Along each side of a robotic mower, a piece closes the gap between frame and lawn, which a bumper further out covers from 70 mm above the lawn upward, and carries part of the machine when it is set down, up to 160 N. It hangs from a 25 mm square frame tube whose underside is 123 mm above the lawn, with four M6 threads there, 16.5 mm in from the tube's outer face and at 25 and 75 mm either side of the piece's middle; at the rear, 219 mm from the middle, it meets a cross guard whose end spans 36 to 85 mm above the lawn. Turning bolts come down to 17.6 mm above the lawn and must never touch the ground first; on humps between the two sides a blade guard round them, with its rim at 14 mm, meets the ground before they do. 8,000 pieces a year have to survive kerbs and stones.

It has to be a wall, a runner and a mounting flange, which one bent sheet gives. I laser cut 2 mm S355 and fold it to a channel 108 mm high. S355 yields at half as much load again as S235, which helps against kerbs at the same thickness.

The lower flange is the runner, 15 mm above the lawn and so 2.6 mm below the bolts. It is 210 mm long and 13 mm wide. The screws sit 16.5 mm in, so a driver reaches them from below past its edge.

Beyond the runner the lower edge rises from 15 to 36 mm at both ends, where it meets the cross guard. This lets the skid slide onto bumps. If the edge started at 21 mm, just above the runner's fold, the runner's square end would stand 6 mm below it and catch on kerbs and stones. The rising edge has a 13 mm flange as well; the bare wall would shield only 2 mm of the runner's 13 mm wide end from stones. This flange is a fold of its own that ends 200 mm from the middle, clear of the cross guard's flange. A relief slot at each end of the fold, 3 mm wide at the edge and 6 mm deep, keeps the sheet from tearing there. The flange's outer end is 32 mm above the lawn, so a higher stone that passes inside the wall can still catch on it. The ends reach 85 mm above the lawn, and from there the outline slopes up to a 200 mm top flange with four 6.6 mm holes. Front and rear are alike, so the same part turns round for the other side. At 438 mm it is too long for the tumbler, and its edges are brushed before bending.

The model, in build123d:

```python
"""Skid."""

import math
from build123d import *

DOWN = (0, 0, -1)
FRONT = Plane.XZ  # sketches in x and z; its normal points to the nose
FLANK = Plane.YZ  # sketches in y and z
DRAFT = 1.5  # lean()'s default angle; nothing on this sheet has draft
DECK_Z, DECK_T = 150, 2  # top and thickness of the deck plate
TUBE = 25
TUBE_Z = DECK_Z - DECK_T - TUBE / 2
SKID_T, SKID_Z, SKID_LENGTH, SKID_RUNNER = 2, 15, 438, 210  # the runner lies below the blades' bolts at the lowest cut
SKIRT_FOOT, SKIRT_EDGE_Z, SKIRT_END_Z = 13, 36, 85  # of skids and rear guard: the lower flange, and their edges where they meet
SKIRT_SCREW_IN = 4  # inside the tube's middle, so that a driver passes the lower flange
SKID_SCREWS = (-75, -25, 25, 75)
SKID_RELIEF, SKID_FOLD_END = 3, 200  # slots at both ends of the rising flange's fold, which ends clear of the rear guard's flange


def lean(height, angle=DRAFT):
    return height * math.tan(math.radians(angle))


def grown(points, by):
    """An anticlockwise polygon with each side moved outward."""
    pts = [Vector(*p) for p in points]
    normals = [Vector((b - a).Y, -(b - a).X).normalized() for a, b in zip(pts, pts[1:] + pts[:1])]
    return [tuple(p + (m + n) * (by / (1 + m.dot(n))))[:2] for p, m, n in zip(pts, normals[-1:] + normals, normals)]


def outline(points, radii=0):
    """A polygon's wire, with a radius for all corners or for each."""
    pts = [Vector(*p) for p in points]
    radii = radii if isinstance(radii, (list, tuple)) else [radii] * len(pts)
    corners = []
    for a, p, b, r in zip(pts[-1:] + pts, pts, pts[1:] + pts[:1], radii):
        u, v = (a - p).normalized(), (b - p).normalized()
        half = math.radians(u.get_angle(v)) / 2
        corners.append([p + u * (r / math.tan(half)), p + (u + v).normalized() * (r / math.sin(half) - r), p + v * (r / math.tan(half))] if r > 0 else [p])
    edges = []
    for here, there in zip(corners, corners[1:] + corners[:1]):
        edges += [Edge.make_three_point_arc(*here)] if len(here) == 3 else []
        edges += [Edge.make_line(here[-1], there[0])] if (here[-1] - there[0]).length > 1e-5 else []
    return Wire(edges)


def prism(points, start, end, radii=0, flare=0.0, plane=Plane.XY, by=0.0):
    """A polygon on plane, grown by some, from start to end along the normal; it flares toward end by that angle."""
    radii = radii if isinstance(radii, (list, tuple)) else [radii] * len(points)
    wires = [plane.offset(h) * outline(grown(points, g), [max(r + g, 0.3) if r else 0 for r in radii]) for h, g in ((start, by), (end, by + lean(abs(end - start), flare)))]
    return Solid.make_loft(wires, True) if flare else Solid.extrude(Face(wires[0]), plane.z_dir * (end - start))


def peg(at, way, d, length, flare=0.0):
    """A round boss, pin or hole from at along way; it flares by that angle."""
    plane = Plane(at, z_dir=way)
    return Solid.make_cone(d / 2, d / 2 + lean(length, flare), length, plane) if flare else Solid.make_cylinder(d / 2, length, plane)


UNDER_TUBE = TUBE_Z - TUBE / 2
t = SKID_T
low = SKID_Z
half = SKID_LENGTH / 2
top_half = SKID_SCREWS[-1] + 25
low_half = SKID_RUNNER / 2
screws = SKID_SCREWS

top = UNDER_TUBE
profile = [(-SKIRT_FOOT, low), (0, low), (0, top), (-TUBE, top), (-TUBE, top - t), (-t, top - t), (-t, low + t), (-SKIRT_FOOT, low + t)]
foot, tail = low_half + SKID_RELIEF, SKID_FOLD_END + SKID_RELIEF  # the lower edge rises from foot on; the wall is bare from tail on
slope = (SKIRT_EDGE_Z - low) / (half - foot)
tail_z = low + (tail - foot) * slope
rise = [(low_half, low + 3 * t), (tail, tail_z + 3 * t), (tail, tail_z), (half, SKIRT_EDGE_Z)]  # leaves room for the rising flange and its slots
side = [(low_half, low - 1), *rise, (half, SKIRT_END_Z), (top_half, top - 3 * t), (top_half, top + 1)]
radii = [0, 0, 0, 0, 5, 5, 0, 0]
downhill = Vector(0, -1, -slope).normalized()
fold = [(-SKIRT_FOOT, 0), (0, 0), (0, 4 * t), (-t, 4 * t), (-t, t), (-SKIRT_FOOT, t)]
flange = prism(fold, (SKID_FOLD_END - foot) / downhill.Y, 0, (0, 2 * t, 0, 0, t, 0), plane=Plane((0, foot, low), x_dir=(1, 0, 0), z_dir=downhill))
with BuildPart() as piece:
    add(prism(profile, -half, half, (0, 2 * t, 2 * t, 0, 0, t, t, 0), plane=FRONT))
    add(prism(side + [(-y, z) for y, z in reversed(side)], -30, 10, radii + radii[::-1], plane=FLANK), mode=Mode.INTERSECT)
    add([flange, flange.mirror(FRONT)])  # they lead kerbs and stones under the runner
    add([peg((-TUBE / 2 - SKIRT_SCREW_IN, y, top), DOWN, 6.6, t) for y in screws], mode=Mode.SUBTRACT)

result = piece.part
```
